- Needed: 5,000 a year, for a stainless gas line adapter. It clamps a flanged gland to a male body, then slides back so that the male body can be lifted out sideways.
- Datum: the plane where the two sealing faces meet, positive towards the gland.
- Male body: 9/16-18 UNF from 0 to -8, then a 12.4 mm undercut; its hexagon starts at -10.
- Gland: flange 12.6 mm across, back face at +4.0, then an 8.0 mm neck with an 0.8 mm fillet.
- The neck has a butt weld at +14.5, made with the nut already on it and then dressed. It ends at a fixed hexagon at +20.8, with an 0.6 mm fillet. Slid back, the whole nut must be at least 3 mm behind 0.
- Clamping load: 5.1 kN.
- A helium probe must find a leak at 0 with the joint tight.
- Stainless threads, remade often without grease; outside the gas space.
- 11/16 inch spanner; stay within a 23 mm circle.

Length is set by the retreat. At 16.8 mm long, the nut meets the rear hexagon with its mouth 4.0 mm behind the sealing plane. Tight, its mouth is at -9.3, just short of the male hexagon.

The thread is 8.0 mm long and engages 6.7 mm of the male thread. A 14.5 mm relief, 2.8 mm wide, follows it and surrounds the joint plane. Two opposed 2.0 mm ports open into it, so a leak comes straight out. Through the ports about 93 mm2 of metal remains: 55 MPa at 5.1 kN.

The shoulder is 3.5 mm thick. Its 8.6 mm hole slides on the neck, with 0.5 mm chamfers at both ends to clear the fillets.

It is turned from sawn 17.46 mm hexagon bar in 316, with the ports drilled in a jig. Silver on the inside keeps the threads from galling without grease. The rear ends in a 17.2 mm round collar.

The model, in FreeCAD:

```python
"""Face seal nut. Z runs from its mouth towards the gland; when tight, the brief's datum is at Z = 9.3."""

from math import cos, radians, tan

import FreeCAD as App
import Part
from FreeCAD import Vector

NECK_D = 8.0  # of the gland
EDGE = 0.2  # edge break
NUT_BEVEL = 30  # of the hexagon's corners, from the end face
SEAL_AF, SEAL_L, SEAL_HEX_L = 17.46, 16.8, 14.0
SEAL_COLLAR_D = 17.2
SEAL_THREAD = 14.29
SEAL_MINOR = 12.9
SEAL_MOUTH_D = 14.6
SEAL_THREAD_L = 8.0
RELIEF_D, RELIEF_W = 14.5, 2.8  # ends the thread and leads a leak to the ports
SEAL_DEPTH = 9.3  # of the gland face when tight, less than the male body's nose
SEAL_BACK_BORE = NECK_D + 0.6  # slides over the weld
SEAL_BACK_SINK = 0.5  # at both ends, clears the neck's fillets
PORT_D, PORT_SINK_D, PORT_AT = 2.0, 2.3, 9.2
PORT_SIDES = (1, -1)
FLANGE_T = 4.0
SHOULDER_AT = SEAL_DEPTH + FLANGE_T  # in the face seal nut


def across_corners(af):
    return af / cos(radians(30))


def rise(d0, d1, angle):
    """The length of a cone between two diameters, at an angle from the end face."""
    return (d1 - d0) / 2 * tan(radians(angle))


def profile(*outline):
    """The half section between the axis and an outline of (diameter, z)."""
    points = [Vector(0, 0, outline[0][1])]
    points += [Vector(d / 2, 0, z) for d, z in outline]
    points += [Vector(0, 0, outline[-1][1]), points[0]]
    return Part.Face(Part.makePolygon(points))


def revolve(face):
    """A full turn about the Z axis."""
    return face.revolve(Vector(0, 0, 0), Vector(0, 0, 1), 360)


def hexagon(af, length):
    """A length of hexagon bar with a corner on +X."""
    corner = Vector(across_corners(af) / 2, 0, 0)
    turn = Vector(0, 0, 1)
    points = [App.Rotation(turn, 60 * i).multVec(corner) for i in range(6)]
    return Part.Face(Part.makePolygon(points + points[:1])).extrude(Vector(0, 0, length))


# hexagon with its corners turned off at both ends, and the collar behind it
corners = across_corners(SEAL_AF)
drop = rise(SEAL_COLLAR_D, corners, NUT_BEVEL)
turned = revolve(profile((SEAL_COLLAR_D, 0),
                         (2 * corners - SEAL_COLLAR_D, 2 * drop),
                         (2 * corners - SEAL_COLLAR_D, SEAL_HEX_L - 2 * drop),
                         (SEAL_COLLAR_D, SEAL_HEX_L),
                         (SEAL_COLLAR_D, SEAL_L - EDGE),
                         (SEAL_COLLAR_D - 2 * EDGE, SEAL_L)))
nut = hexagon(SEAL_AF, SEAL_L).common(turned)

# thread, relief and back bore, with their chamfers
relief_end = SEAL_THREAD_L + RELIEF_W
back_sink_d = SEAL_BACK_BORE + 2 * SEAL_BACK_SINK
bore = revolve(profile((SEAL_MOUTH_D, 0), (SEAL_THREAD, (SEAL_MOUTH_D - SEAL_THREAD) / 2),
                       (SEAL_THREAD, SEAL_THREAD_L),
                       (RELIEF_D, SEAL_THREAD_L), (RELIEF_D, relief_end),
                       (SEAL_MINOR, relief_end), (SEAL_MINOR, SHOULDER_AT),
                       (back_sink_d, SHOULDER_AT), (SEAL_BACK_BORE, SHOULDER_AT + SEAL_BACK_SINK),
                       (SEAL_BACK_BORE, SEAL_L - SEAL_BACK_SINK), (back_sink_d, SEAL_L)))
nut = nut.cut(bore)

# countersunk leak ports
for side in PORT_SIDES:
    at = Vector(0, side * SEAL_AF / 2, PORT_AT)
    inward = Vector(0, -side, 0)
    port = Part.makeCylinder(PORT_D / 2, SEAL_AF / 4, at, inward)
    sink = Part.makeCone(PORT_SINK_D / 2, PORT_D / 2, (PORT_SINK_D - PORT_D) / 2, at, inward)
    nut = nut.cut(port).cut(sink)

result = nut
Part.show(result)
```
